A robot gripper's mechanism is sandwiched between two plates. Please design the upper one, which also carries the servo. Datum: the middle of the wrist-side end; y across, z towards the fingers.

The servo's body, 61 x 40 mm, is centred at z = 32 and passes down through the plate. Its ears lie on top, with M2.5 screws at y = ±18, z = 8.5 and 55.5. A 28 mm spool hangs under the servo at (17.5, 32) and has to go through with it.

M3 screws clamp the sandwich: at (±30, 7), through the finger axles at (±27, 63), and through spacers at (±9, 66). The core below is 76 mm wide. The wrist's flange begins right behind z = 0.

Each finger's tendon presses its axle back towards the servo with about 214 N, shared by the two plates. People handle the gripper. Twelve a year.

This is flat work: 6061 sheet, 2.5 mm thick, laser-cut, tapped and then tumbled so that its edges don't scratch hands. It is 76 mm wide like the core, runs from z = 0.5 to 72.5, and has 7 mm corners. That leaves 0.5 mm to the wrist's flange and 9.5 mm beyond the finger axles' centres.

The servo's window is 61.6 x 40.6 mm. The spool hangs slightly outside the servo's outline, so a 29 mm hole bites 1.2 mm into one side of the window. Servo and spool then drop in as one unit.

What is left beside the window is the weak place: strips of 7.2 mm, and 6 mm at the bite. The tendons run nearer the lower plate, so both axles together press this one with less than 214 N. Over two strips of 6 x 2.5 mm that is at most 7 MPa, so the thin strips are fine.

The four servo holes are tapped M2.5 in the plate, so the servo comes out from above without nuts. The six M3 holes are plain.

The part in CadQuery (millimetres):

```python
"""Upper palm plate, drawn where it lies in the gripper: the brief's datum is at z = 93, and the thickness runs along x, from 11 to the top face at 13.5."""

import cadquery as cq

CLEARANCE = {2: 2.4, 2.5: 2.9, 3: 3.4, 4: 4.5, 5: 5.5, 6: 6.6}
PALM_Z = 93
PALM_W = 76
PALM_T = 22
PLATE_T = 2.5
KNUCKLE_Y = 27
KNUCKLE_Z = 156
PALM_SCREW_Y, PALM_SCREW_Z, STAY_Y, STAY_Z = 30, 100, 9, 159
SERVO = (41, 61, 40)
SERVO_Z = 125
SERVO_EAR_Y = 18
HORN_D = 28
SPOOL_Y = 17.5

PALM_SCREWS = [(k * PALM_SCREW_Y, PALM_SCREW_Z) for k in (1, -1)]
KNUCKLES = [(k * KNUCKLE_Y, KNUCKLE_Z) for k in (1, -1)]
STAYS = [(k * STAY_Y, STAY_Z) for k in (1, -1)]
SERVO_SCREWS = [(j * SERVO_EAR_Y, SERVO_Z + k * (SERVO[2] / 2 + 3.5)) for j in (1, -1) for k in (1, -1)]


def plate_plane():
    """The plate's lower face, with the gripper's (y, z) as its coordinates."""
    return cq.Workplane("YZ").workplane(offset=PALM_T / 2)


def drills(d, places):
    return plate_plane().pushPoints(places).circle(d / 2).extrude(PLATE_T)


def servo_window():
    return plate_plane().center(0, SERVO_Z).rect(SERVO[1] + 0.6, SERVO[2] + 0.6).extrude(PLATE_T)


def palm_plate():
    height = KNUCKLE_Z + 9 - PALM_Z
    return (
        plate_plane()
        .center(0, PALM_Z + 0.5 + height / 2)
        .rect(PALM_W, height)
        .extrude(PLATE_T)
        .edges("|X")
        .fillet(7)
    )


result = (
    palm_plate()
    .cut(servo_window())
    .cut(drills(HORN_D + 1, [(SPOOL_Y, SERVO_Z)]))  # lets the spool through
    .cut(drills(CLEARANCE[3], PALM_SCREWS + KNUCKLES + STAYS))
    .cut(drills(2.5, SERVO_SCREWS))
)
```
